Fitters must get at a lifting column inside a sheet-steel cabinet, through an opening on either side; this part closes one. The opening is 213 mm wide and runs from 138 to 1061 mm above the floor. Behind each upright edge a steel bar shows 20 mm of its face, 2 mm behind the cabinet's outer skin. The bars have M3 threads 10 mm from the opening's edges, at heights of 200, 600 and 1000 mm. On one side of the cabinet the open door comes to rest against the part, so nothing should stand proud. It carries no other load, lives in a dry hall, and 300 are used a year.

A flat cover is enough here, since the bars support both long edges. The bars lie 2 mm behind the skin, so a 2 mm DC01 sheet comes flush with it.

I leave 1 mm all round, which makes the panel 211 × 921 mm. That gap takes up the welded cabinet's scatter and lets the panel lift out.

Six countersunk M3 screws hold it, 9 mm from its upright edges. The countersink for a 6.7 mm head is (6.7 − 3.4) / 2 = 1.7 mm deep, so it just fits in the sheet and the heads lie flush. A larger M4 head would need 2.2 mm and cut right through.

The blank is laser-cut, drilled and countersunk in a jig, and powder coated apart from the cabinet. It needs no bend.

CAD program (FreeCAD, mm):

```python
"""Column panel, drawn lying: y is the height above the floor, and the outer face lies on z = 0."""

import FreeCAD as App
import Part
from FreeCAD import Vector

DECK_Z = 135
SHEET = 2
CAB_TOP = 1063
CAB_SEAMS = (615, 828)
PANEL_GAP = 1  # round the panels beside the column, which come off for the lift's service
PANEL_LEDGE, PANEL_BOLTS_Z = (40, 4), (200, 600, 1000)  # flat bars behind their seams
STRIP_T = 3
CLEAR = {2.5: 2.9, 3: 3.4, 4: 4.5, 5: 5.5, 6: 6.6, 8: 9, 10: 11, 12: 13.5}
SUNK_HEAD = 2.24  # ISO 10642, in diameters


def sunk_hole(d, depth, position):
    down = Vector(0, 0, -1)
    head = SUNK_HEAD * d / 2
    shank = Part.makeCylinder(CLEAR[d] / 2, depth, position, down)
    return shank.fuse(Part.makeCone(head, 0, head, position, down))


PANEL_WIDTH = CAB_SEAMS[1] - CAB_SEAMS[0]
PANEL_SCREWS = [Vector(side * (PANEL_WIDTH / 2 - PANEL_LEDGE[0] / 4), z, 0) for side in (-1, 1) for z in PANEL_BOLTS_Z]

w, low, high = PANEL_WIDTH / 2 - PANEL_GAP, DECK_Z + STRIP_T + PANEL_GAP, CAB_TOP - SHEET - PANEL_GAP
panel = Part.makeBox(2 * w, high - low, SHEET, Vector(-w, low, -SHEET))
for screw in PANEL_SCREWS:  # their heads lie flush
    panel = panel.cut(sunk_hole(3, SHEET, screw))

result = panel
Part.show(result)
```
